The wrist of our ride arm has a gear room, one third full of oil, with a round 144 mm opening in its front. Through it the fitter reaches the screws that hold the wrist on the arm. Please close that opening.

From its centre, the milled seat reaches 78 mm to each side, and four M6 threads lie at the corners of a 124 mm square. A 2 mm rubber gasket lies between, with a 140 mm opening; washers in its screw holes stop it at 1.6 mm. The next joint swings past in front, so keep everything, screw heads included, within 15 mm of the seat.

The wrist rolls right over, so oil washes against every side. There is no pressure beyond that. Twelve a year.

Only a flat cover is needed: the gasket seals, and the plate has to press it evenly between four screws that stand 124 mm apart. I take 4.76 mm mild steel, because thin sheet would bow there and let oil past.

It is laser-cut, 154 mm square with 15 mm corner radii, so it stays 1 mm inside the seat. The four holes are 6.6 mm. Tumbling takes off the burr that would cut the rubber, and paint follows.

Gasket, plate and the 6 mm heads of M6 cap screws stand 12.4 mm from the seat, inside the 15 mm allowed. A cast or dished lid would add depth and a pattern, and would seal no better.

The part in FreeCAD (millimetres):

```python
"""Gear hatch. The origin is the centre of its gasket face, 1.6 mm in front of the seat; +z points away from the seat."""

import math
import FreeCAD as App
import Part
from FreeCAD import Vector

CLEAR = {3: 3.4, 4: 4.5, 5: 5.5, 6: 6.6, 8: 9, 10: 11, 12: 13.5, 16: 17.5, 20: 22, 24: 26}  # ISO 273, medium
HATCH, HATCH_T, HATCH_SCREWS = 154, 4.76, (124, 124)


def corners(w, h):
    return [(x * w / 2, y * h / 2) for x, y in ((-1, -1), (1, -1), (1, 1), (-1, 1))]


def rounded_plate(w, h, r, t):
    """A plate centred on the origin, with an arc of the given radius at each corner."""
    edges = []
    centres = corners(w - 2 * r, h - 2 * r)
    for k, (x, y) in enumerate(centres):
        start = math.pi + k * math.pi / 2
        a, m, b = [Vector(x + r * math.cos(q), y + r * math.sin(q), 0)
                   for q in (start, start + math.pi / 4, start + math.pi / 2)]
        edges.append(Part.Arc(a, m, b).toShape())
        x, y = centres[(k + 1) % 4]
        q = start + math.pi / 2
        edges.append(Part.LineSegment(b, Vector(x + r * math.cos(q), y + r * math.sin(q), 0)).toShape())
    return Part.Face(Part.Wire(edges)).extrude(Vector(0, 0, t))


t = HATCH_T
hole = CLEAR[6]

hatch = rounded_plate(HATCH, HATCH, 15, t)
for x, y in corners(*HATCH_SCREWS):
    hatch = hatch.cut(Part.makeCylinder(hole / 2, t + 2, Vector(x, y, -1)))

result = hatch
Part.show(result)
```
